- Holds the outer ring of the last bearing in a robot wrist, and the seal in front of it. The wrist is greased for life and works in weld spatter.
- Datum: wrist centre, forward positive. The wrist barrel is 120 mm across and ends at 65 mm.
- It has a 100 mm bore down to a floor at 59 mm, open inside 72 mm, and six M4 threads on a 109 mm circle, the first at 30°.
- Bearing: 60 x 76 x 8, standing on that floor. Its outer ring must be clamped.
- Seal: 65 x 75 x 7, on a track that ends at 88 mm, where a turning disc of 79 mm begins.
- The disc has a 5 mm notch at 30°. At zero, a 5 mm blade must enter both parts.
- Payload: 6 kg, 137 mm ahead of the bearing.
- 500 a year.

The payload puts only 59 N x 0.137 m = 8 N m on the bearing at rest, so aluminium is strong enough and keeps the arm's far end light. Bearing seat and pilot must run true to each other. I turn both in one chucking from 6061-T6 bar, then drill the holes on a mill.

A 99.96 mm pilot enters the wrist's bore and carries an O-ring groove. Inside it, a 76 mm seat takes the bearing against a shoulder at 67 mm. The pilot starts at 59.2 mm and the screw flange at 65.2, so 0.2 mm stays open at both faces and the six M4 screws clamp the ring alone.

Ahead of the 120 mm flange the nose narrows from 100 to 97 mm, which leaves room for the screw heads. The seal sits flush in the front, from 80 to 87 mm, 1 mm short of the disc. A slot 5 mm wide and 3 mm deep at 30° takes the blade.

The part in CadQuery (millimetres):

```python
"""Wrist nose."""

import math
import cadquery as cq

SLIP = 0.04
LEAD = 0.5  # lead-in chamfer
EDGE_BREAK = 0.5
CLEARANCE = {3: 3.4, 4: 4.5, 5: 5.5, 6: 6.6, 8: 9, 10: 11, 12: 13.5}
CORD, SQUEEZE, GROOVE = 2, 0.5, 2.7  # of O-rings, and the width of their grooves
GLAND = CORD - SQUEEZE  # the depth of those grooves
NIP = 0.2  # stays open between two pieces whose screws clamp a bearing's ring
MARK_WIDTH, MARK_DEPTH = 5, 3  # zero marks: an axis is at zero when a blade or pin of 5 mm enters both of its marks


def polar(radius, angle, centre=(0, 0)):
    return centre[0] + radius * math.cos(math.radians(angle)), centre[1] + radius * math.sin(math.radians(angle))


WRIST_RADIUS = 60
WRIST_FRONT = 65
NOSE_FRONT = 87
J6_BEARING, J6_BEARING_X = (60, 76, 8), 59  # crossed roller
NOSE_SEAL = (65, 75, 7)
NOSE_SEAT = 100
BOLT_SIZE, BOLT_CIRCLE, BOLT_GRIP = 4, 109, 6
MARK_ANGLE, MARK_INNER, MARK_OUTER = 30, 42, 52
NOSE_FLANGE, NOSE_GROOVE = WRIST_FRONT + BOLT_GRIP, J6_BEARING_X + 3

bearing_radius = J6_BEARING[1] / 2
bearing_end = J6_BEARING_X + J6_BEARING[2]
seat_radius = (NOSE_SEAT - SLIP) / 2
seal_radius, seal_floor = NOSE_SEAL[1] / 2, NOSE_FRONT - NOSE_SEAL[2]
bore_radius = 71 / 2
back, flange_back = J6_BEARING_X + NIP, WRIST_FRONT + NIP

# (radius, height), with the square outside corners broken
NOSE_PROFILE = [
    (bearing_radius, back + LEAD),
    (bearing_radius + LEAD, back),
    (seat_radius - LEAD, back),
    (seat_radius, back + LEAD),
    (seat_radius, flange_back),
    (WRIST_RADIUS - LEAD, flange_back),
    (WRIST_RADIUS, flange_back + LEAD),
    (WRIST_RADIUS, NOSE_FLANGE - LEAD),
    (WRIST_RADIUS - LEAD, NOSE_FLANGE),
    (50, NOSE_FLANGE),
    (48.5, NOSE_FRONT - EDGE_BREAK),
    (48.5 - EDGE_BREAK, NOSE_FRONT),
    (seal_radius + LEAD, NOSE_FRONT),
    (seal_radius, NOSE_FRONT - LEAD),
    (seal_radius, seal_floor),
    (bore_radius + LEAD, seal_floor),
    (bore_radius, seal_floor - LEAD),
    (bore_radius, bearing_end + LEAD),
    (bore_radius + LEAD, bearing_end),
    (bearing_radius, bearing_end),
]

nose = cq.Workplane("XZ").polyline(NOSE_PROFILE).close().revolve(360, (0, 0, 0), (0, 1, 0))

# O-ring groove
groove = (
    cq.Workplane("XY", origin=(0, 0, NOSE_GROOVE - GROOVE / 2))
    .circle(NOSE_SEAT / 2 + 0.5)
    .circle(NOSE_SEAT / 2 - GLAND)
    .extrude(GROOVE)
)

# Screw holes through the flange
holes = (
    cq.Workplane("XY", origin=(0, 0, WRIST_FRONT - 0.5))
    .polarArray(BOLT_CIRCLE / 2, 30, 360, 6)
    .circle(CLEARANCE[BOLT_SIZE] / 2)
    .extrude(BOLT_GRIP + 1)
)

# Zero mark
mark = (
    cq.Workplane("XY", origin=(0, 0, NOSE_FRONT - MARK_DEPTH))
    .center(*polar((MARK_INNER + MARK_OUTER) / 2, MARK_ANGLE))
    .slot2D(MARK_OUTER - MARK_INNER + MARK_WIDTH, MARK_WIDTH, MARK_ANGLE)
    .extrude(MARK_DEPTH + 0.5)
)

result = nose.cut(groove).cut(holes).cut(mark)
```
